In the wall of a robot's cast base, an opening 48 mm wide and 90 high, with no edge at its top, leads to a well where the turning axis has its stop pin. We need its cover, 400 a year. Measured from the middle of the well's floor, the flat pad beside and below the opening reaches 38 mm to each side, from 7 below to 90 above. It has four M4 threads at ±31 mm, 10 and 78 above the floor. The pin is 24 mm thick, with a 20 mm sleeve, 11 long, round its thinner tip. It turns with the axis, and at zero hangs behind the middle of the opening from 44 mm upward. Service staff must see whether it is bent without removing anything. Water that gets into the well must run out. The cover carries no load, but meets spatter and cleaning.

Nothing loads this cover, so a flat 2 mm plate of DC01 is enough, cut by laser with all its openings, tumbled to take off the burrs, and painted.

It measures 74 x 95 and ends 1 mm inside the pad's edge all round. Four 4.5 mm holes take the M4 screws.

A slot on its side, 38 wide and 8 high, runs from 46 to 54 above the well's floor, in front of the pin's sleeve. It is narrower than the sleeve is long, 8 mm against 11, so nothing that breaks off whole can come through. With the axis at zero, and seen from straight in front, a straight pin shows a gap of 9 mm on each side of its sleeve, and a bent one unequal gaps. The same slot set upright would not show every bend: the sleeve would reach 6 mm past it on each side, and have to move that far before its edge came into view. A second slot, 24 x 5, runs from 1 mm below the well's floor to 4 above it, so no sill holds water back. The slots' corners are rounded.

The model, in CadQuery:

```python
"""Stop pin cover: x runs across from the well's middle, y up from 72 below the well's floor, z into the wall."""

import cadquery as cq


def grid(us, vs):
    return [(u, v) for u in us for v in vs]


def rectangle(u0, u1, v0, v1, thickness, radius):
    """A plate between those sides, with rounded corners."""
    return (
        cq.Workplane("XY")
        .box(u1 - u0, v1 - v0, thickness, centered=False)
        .edges("|Z")
        .fillet(radius)
        .translate((u0, v0, 0))
    )


CLEAR = {3: 3.4, 4: 4.5, 5: 5.5, 6: 6.6, 8: 9, 10: 11, 12: 13.5, 16: 18}
WELL_FLOOR = 72
WELL_SCREWS = grid((-31, 31), (82, 150))
THICKNESS = 2

# the upper slot shows both edges of the pin's sleeve, the lower slot drains the well
upper_slot = rectangle(-19, 19, 118, 126, THICKNESS, 3)
lower_slot = rectangle(-12, 12, WELL_FLOOR - 1, WELL_FLOOR + 4, THICKNESS, 2)

result = (
    rectangle(-37, 37, 66, 161, THICKNESS, 4)
    .faces(">Z")
    .workplane(origin=(0, 0, 0))
    .pushPoints(WELL_SCREWS)
    .hole(CLEAR[4])
    .cut(upper_slot)
    .cut(lower_slot)
)
```
